A robot thumb that closes with no braking has to be caught softly. Its gear carries a lever that swings about a shaft and reaches 18.8 mm from the axis. At the end of the stroke the lever's flat side should meet this part. A seat in the frame has its floor 13 mm behind that side: 9.2 wide, from 9.9 to 19.1 mm out from the axis, 2.5 deep, with 1.6 mm corner radii. Along the shaft there are 7 mm before the frame's wall. The blow carries 1.0 J, and the gears stay in mesh for only 14° past the first touch. The place is dry, with some grease about. We build two hands a year, with one of these in each.

To stop 1.0 J within 14° the block must be stiff but still give several millimetres. I plan for 12°. At the middle of the block, 14.5 mm from the axis, that is a squeeze of 3 mm; at its outer end it is 4 mm, or 31 per cent of the 13 mm length. More would shorten its life.

The mean force is 1.0 J / 3 mm = 330 N, with a peak near twice that. On a face of 9 × 6 mm this is about 12 MPa, which calls for polyurethane of 95 Shore A rather than soft rubber.

It is 6 thick, which leaves 1 mm to the wall for bulging. Only the last 2.5 mm sit in the seat, glued, so the other 10.5 can spread. The two corners at that end are rounded 1.6 to match. A flat outline like this is cut from sheet by water jet, with no mould. A laser would char the edges and give off poisonous fumes.

CAD program (CadQuery, mm):

```python
"""Thumb buffer."""

import cadquery as cq

CORNER = 1.6  # inside corners left by a 3 mm cutter
DOG_W = 6
BUFFER_T = 6
BUFFER_REACH = (10, 19)
BUFFER_L = 13

# Drawn from the shaft's axis: x runs out along the middle of the lever (the dog, 6 wide), whose flat side lies at y = 3. It takes the 1.0 J of an unbraked closing stroke at peak torque within 12 degrees, at 30 per cent of squeeze
result = (
    cq.Workplane("XY", origin=(BUFFER_REACH[0], DOG_W / 2, 0))
    .box(BUFFER_REACH[1] - BUFFER_REACH[0], BUFFER_L, BUFFER_T, centered=False)
    .edges("|Z and >Y")
    .fillet(CORNER)
)
```
